A fixed wheel axle must be held under the plastic floor of a mower's chassis. Two identical pieces do it, one above the axle and one below; please design that piece.

Datum is the axle's axis. The axle is 14 mm in diameter, with two horizontal flats 12 mm apart and 34.2 mm long. The floor's underside lies 13 mm above the axis. Four M4 threaded inserts, 6.3 mm across the knurl and set with heat in 5.6 mm holes, end flush with it, 9 mm either way along the axle and 13 mm either way across it. The screws come from below and are tightened to 1.2 N m.

The axle must not turn under 12 N m of motor torque. In a jolt the wheel pushes up with 480 N, 63 mm outboard of the clamp's middle. The place is wet and muddy. We use 240,000 pieces a year.

Plastic would creep under the screws, so this is a metal part. A380 die-casts it finished, with no machining.

A 34 x 42 mm plate lies against the floor. Its middle is 7 mm thick and ends 6 mm from the axis, on the axle's flat. The ribs and screw posts beside it stop at 0.5 mm. The halves therefore stay 1 mm apart, and the full screw force goes through the axle.

Each screw gives about 1.2 / (0.2 × 0.004) = 1,500 N, so four give 6,000 N. The flats are 7.2 mm wide. They stay in full contact up to 6,000 × 7.2 / 3 = 14.4 N m, above the 12 N m peak.

Ribs beside the axle stiffen the piece, and round posts carry the screws. The cored holes narrow to 4.4 mm at the back. That leaves metal under each insert's face, so tightening pulls the insert against the clamp and not out of the plastic.

CAD program (CadQuery, mm):

```python
"""Axle clamp."""

import cadquery as cq

CLEAR = {2.9: 3.3, 3: 3.4, 3.5: 4, 4: 4.5, 4.2: 4.7, 6: 6.6}
FLOOR_Z = 117
WHEEL_R = 104
AXLE_FLATS = 12
CLAMP_SIZE = (34, 42)
CLAMP_SCREWS = (9, 13)
CLAMP_RIB = 9.2


def facing_down(z):
    """A workplane at height z that extrudes downward."""
    return cq.Workplane(cq.Plane(origin=(0, 0, z), xDir=(1, 0, 0), normal=(0, 0, -1)))


(length, w), top = CLAMP_SIZE, FLOOR_Z - WHEEL_R
screw_grid = (2 * CLAMP_SCREWS[0], 2 * CLAMP_SCREWS[1], 2, 2)

plate = (
    facing_down(top)
    .placeSketch(cq.Sketch().rect(length, w).vertices().fillet(4))
    .extrude(3.5, taper=2)
)
seat = (
    facing_down(top - 3)
    .rect(length - 0.3, 2 * CLAMP_RIB)
    .extrude(top - 3 - AXLE_FLATS / 2, taper=2)
)
ribs = (
    facing_down(top - 3)
    .pushPoints([(0, CLAMP_RIB), (0, -CLAMP_RIB)])
    .rect(length - 0.3, 3.8)
    .extrude(top - 3 - 0.5, taper=2)
)
posts = (
    facing_down(top - 3)
    .rarray(*screw_grid)
    .circle(10.4 / 2)
    .extrude(top - 3 - 0.5, taper=2)
)
holes = (
    cq.Workplane("XY", origin=(0, 0, 0.5))
    .rarray(*screw_grid)
    .circle((CLEAR[4] + 0.8) / 2)
    .extrude(top - 0.5, taper=2)
)

result = plate.union(seat).union(ribs).union(posts).cut(holes)
```
